- A flat drive belt runs in a tunnel under an incubator's chamber floor. At 4 °C inside and 20 °C in the room, the bare steel floor would drip on it. This part keeps the floor's underside from sweating there.
- Datum: the left bearer's inner face and the rear face of the cross rib at the tunnel's front.
- The floor's flat underside runs 400 mm to the right bearer and 179 mm back to its rear edge.
- A 12 mm drain tube leaves the floor 12 mm from the left bearer and 140 mm behind the rib, then runs rearward.
- The belt's top edge is 6.5 mm below the floor. Its strands stay more than 140 mm from either bearer.
- It is fitted by hand from the rear and must stay up for the machine's life, at up to 65 °C.
- Needed: 1,200 a year.

What matters is the temperature of the surface above the belt, within 6.5 mm of height.

Closed-cell foam sheet, 4 mm thick, leaves 2.5 mm over the belt. With about 0.04 W/mK in the foam and 8 W/m²K at its surface, the underside stands at 20 − 16 × 0.125 / (0.125 + 0.1) = 11 °C. It then stays dry up to about 57% humidity, where bare steel at 4 °C sweats from about 35%. Open cells would let damp air through to the cold steel.

The sheet is self-adhesive, because screws would pierce the chamber floor. It is die-cut as a plain rectangle, 373 × 175 mm, with 3 mm corners. It stops 3 mm short of the rib and the right bearer, which is enough play for placing by hand. On the left it ends 6 mm beside the drain tube, so it needs no notch. The bare strip there is well away from the belt.

The model, in CadQuery:

```python
"""Tunnel lagging. Closed-cell sheet under the floor, so that it doesn't sweat over the belt.

x = 0 is midway between the bearers, y = 0 is 420 mm in front of the rib's rear face, z = 0 is the sheet's lower face.
"""

import cadquery as cq

SIDES = (-1, 1)
DRIVE_BEARER_X = 220
DRIVE_BEARER_W = 40
LINER_Y = 598
FOAM_PLAY = 3
LAGGING_T = 4
DRAIN = (-188, 560)
DRAIN_D = 12
AXIS_Y = 296
HATCH = (390, 205)
HATCH_Y = 12.5
RIB_T = 6
RIB_Y = [AXIS_Y + HATCH_Y + s * (HATCH[1] / 2 + RIB_T) for s in SIDES]

x0, x1, y0 = DRAIN[0] + DRAIN_D, DRIVE_BEARER_X - DRIVE_BEARER_W / 2 - FOAM_PLAY, RIB_Y[1] + RIB_T
lagging = (
    cq.Workplane("XY", origin=(x0, y0, 0))
    .box(x1 - x0, LINER_Y - y0, LAGGING_T, centered=False)
    .edges("|Z")
    .fillet(3)
)

result = lagging
```
